A toothed belt runs on a 48-tooth pulley at 6,000 rpm, and something at each end of the pulley must keep it from wandering off. It has to be removable, because the endless belt is slipped on from the side.

From the pulley's axis and end face: the pulley is 120.6 mm across, and the back of the belt runs at 125.6 mm. The end face has three M4 threads on a 42 mm circle, in a hub 50 mm across; between hub and rim the pulley is hollow, from 25 to 53 mm radius. At one end the shaft has a 33 mm collar against the face, at the other it is 30 mm thick. Fixed bearing carriers begin 11 mm from the face. The belt may push sideways with 100 N. Twenty-four a year are wanted.

A flat disc does the job, and one disc should fit both ends. Its bore is therefore 33.3 mm, to pass the collar, and the three screws locate it at the other end.

The outside is 134 mm, which stands 4 mm above the back of the belt. The belt pushes the disc away from the pulley, so it bends from the hub: 100 N at 37 mm over half the hub's edge gives about 70 MPa in a 2 mm sheet. The lightening holes leave less: at 32 mm radius three webs of 17.5 mm take 100 N at 30 mm, which gives about 86 MPa. That is a third of the yield strength of 6061-T6, but the load comes and goes with each turn, 100 times a second, so fatigue decides. The stress swings by 43 MPa about a mean of 43 MPa; against 97 MPa for 500 million reversals and a tensile strength of 310 MPa, that is 43/97 + 43/310 = 0.58 of the limit. In 2 mm, that would leave the webs a factor of 1.7 for the notches at the holes and the laser's rough edge.

The weak spot is at the screws. The hub cannot pull the disc back; only three screw heads of 7 mm do, and each holds two webs. Their 67 N, 29 mm beyond the head, bend the sheet over half the head's edge, 11 mm, which gives about 265 MPa in 2 mm: 133/97 + 133/310 = 1.8 times the limit. A 2 mm disc can crack there. The sheet is therefore 4 mm thick, which brings the stress to 66 MPa and 0.45 of the limit; in the webs, too, it falls to a quarter. The screws are M4x10, of which 6 mm hold in the hub. Four millimetres leave 7 mm to the bearing carrier, of which the screw heads take 4 mm.

Six 24 mm holes over the pulley's hollow take out 29 g. Everything is one flat outline, so the laser cuts it with no bend and no machining. The laser leaves the rim sharp, though, and the belt's side runs across it on its way on and off the pulley. Both edges of the rim are therefore rounded to 0.5 mm, by hand with file and emery cloth, so that either face may lie against the pulley.

CAD program (build123d, mm):

```python
"""Belt guide."""

import math
from build123d import *

GUIDE = 4  # 2 would crack at the screw heads
GUIDE_D = 134
GUIDE_ROUND = 0.5  # by hand: the belt's side runs across the rim
GUIDE_PCD = 42
PULLEY_COLLAR = 33


def sin(angle):
    return math.sin(math.radians(angle))


def cos(angle):
    return math.cos(math.radians(angle))


def polar(r, angle):
    return r * cos(angle), r * sin(angle)


GUIDE_SCREWS = [polar(GUIDE_PCD / 2, 60 + 120 * k) for k in range(3)]

with BuildPart() as piece:
    with BuildSketch():
        Circle(GUIDE_D / 2)
        Circle(PULLEY_COLLAR / 2 + 0.15, mode=Mode.SUBTRACT)
        with Locations(GUIDE_SCREWS):
            Circle(2.25, mode=Mode.SUBTRACT)
        with PolarLocations(40, 6):
            Circle(12, mode=Mode.SUBTRACT)
    extrude(amount=GUIDE)
    fillet(piece.edges().filter_by(GeomType.CIRCLE).sort_by(SortBy.RADIUS)[-2:], GUIDE_ROUND)

result = piece.part
```
